A racing quadcopter carries its battery strapped against the underside of a metal plate. We need something between the two that stops the battery from sliding and keeps it off the screws.

Take the centre of the plate's underside as datum, x across and y along the aircraft. The plate is 21 mm square there. It has a window on each side, from x = 2.5 to 7.5 and y = -5.8 to 5.8. Four screw heads, 3.8 mm across, lie 0.1 mm below the surface at (±8, ±8). The strap is 10 mm wide and 1 mm thick. It comes down through the windows and runs outward between plate and battery. The battery weighs up to 43 g, is 19 mm wide and is changed after every two-minute heat. Expect dust, hard knocks and 5 to 35 °C. Quantity: 2,000 a year.

The pad has to grip, cushion and leave the strap free. EPDM rubber does the first two, and a self-adhesive back holds it on the plate while batteries come and go.

It is 1.5 mm thick, so the 1 mm strap runs beside it without lifting the battery. The shape is an H inside the plate's 21 mm square. Two bars, each 4.7 mm wide, cover the four screw heads. A 5 mm spine joins them between the windows. The bars stand 11.6 mm apart, which leaves the 10 mm strap 0.8 mm on each side.

A flat outline of one thickness suits a steel-rule die, which cuts it from sheet in one stroke. All corners are rounded to 1 mm; on the outside that leaves no sharp tip for a sliding battery to peel up.

The part in build123d (millimetres):

```python
"""Battery pad. A bar over each pair of stack screws, and the spine between them."""

from build123d import *

PLATE = 21
SPINE_W = 5
STRAP_WINDOW = (5, 11.6)
BATTERY_PAD_T, BATTERY_PAD_R = 1.5, 1  # thicker than the strap, which runs between its bars

with BuildPart() as pad:
    with BuildSketch() as plan:
        Rectangle(PLATE, PLATE)
        with PolarLocations(SPINE_W / 2, 2):
            Rectangle(PLATE, STRAP_WINDOW[1], align=(Align.MIN, Align.CENTER), mode=Mode.SUBTRACT)
        fillet(plan.vertices(), BATTERY_PAD_R)
    extrude(amount=-BATTERY_PAD_T)

result = pad.part
```
